The turning head of a welding positioner has an opening in each side, closed by a sheet cover. A ledge runs along the top and the bottom of each opening, and one piece should serve all four places.

Datum: the drive's axis, which runs through the opening's height; depth is measured inward from the cover's inner face.
- Two steel drive faces, 570 mm apart inside, between which the ledge is held.
- The upper ledge's top lies 150 mm above the axis, the lower ledge's underside 165 mm below it.
- A drive 208 mm across passes between them.
- On the upper ledge stands a 20 mm thick plate, with its outer face 77 mm deep.
- The cover, 3 mm thick, takes one M8 × 16 screw midway between the drive faces, 140 mm above the axis at the upper ledge and 155 mm below it at the lower one.

Bending from the tilting frames puts up to 10 kN along the ledge. Dry inside, dusty outside. 240 a year.

I make the ledge a plain bar of plate, 570 × 97 × 20 mm, cut by laser from S235. With no top or bottom of its own, the same piece fits all four places.

The width comes from the plate that stands on the upper ledge: 77 mm to its outer face and 20 mm under it. The thickness comes from the cover's screw, which enters the edge. An M8 hole in the middle of a 20 mm edge has 6 mm of steel on each side. It is 18 mm deep, and the screw uses 13 mm of it.

Strength is no issue. At the hole, 10,000 N / (97 × 20 − 8 × 18) gives 5.6 MPa.

The upper ledge's underside lies 130 mm above the axis and the lower one's top 145 mm below, so the 104 mm radius of the drive passes with 26 mm to spare. The thread is cut after welding to keep it in line with the cover, and paint comes last.

The part in CadQuery (millimetres):

```python
"""Head ledge.

The origin is not on the drive's axis: it lies on the ledge's underside, midway along the edge that meets the cover's inner face.
z points up and y outward, so depth runs toward -y.
"""

import cadquery as cq

PLATE = 25  # seats, drive faces and flanges
WALL = 20  # of pedestal and head
HEAD_X = 310
HEAD_Y = 389
HEAD_INSIDE = HEAD_X - PLATE
LID_Y = 312
LEDGE_WIDE = HEAD_Y - LID_Y + WALL

result = (
    cq.Workplane("XY")
    .center(0, -LEDGE_WIDE / 2)
    .rect(2 * HEAD_INSIDE, LEDGE_WIDE)
    .extrude(WALL)
    .cut(cq.Workplane("XZ").center(0, WALL / 2).circle(8 / 2).extrude(18))
)
```
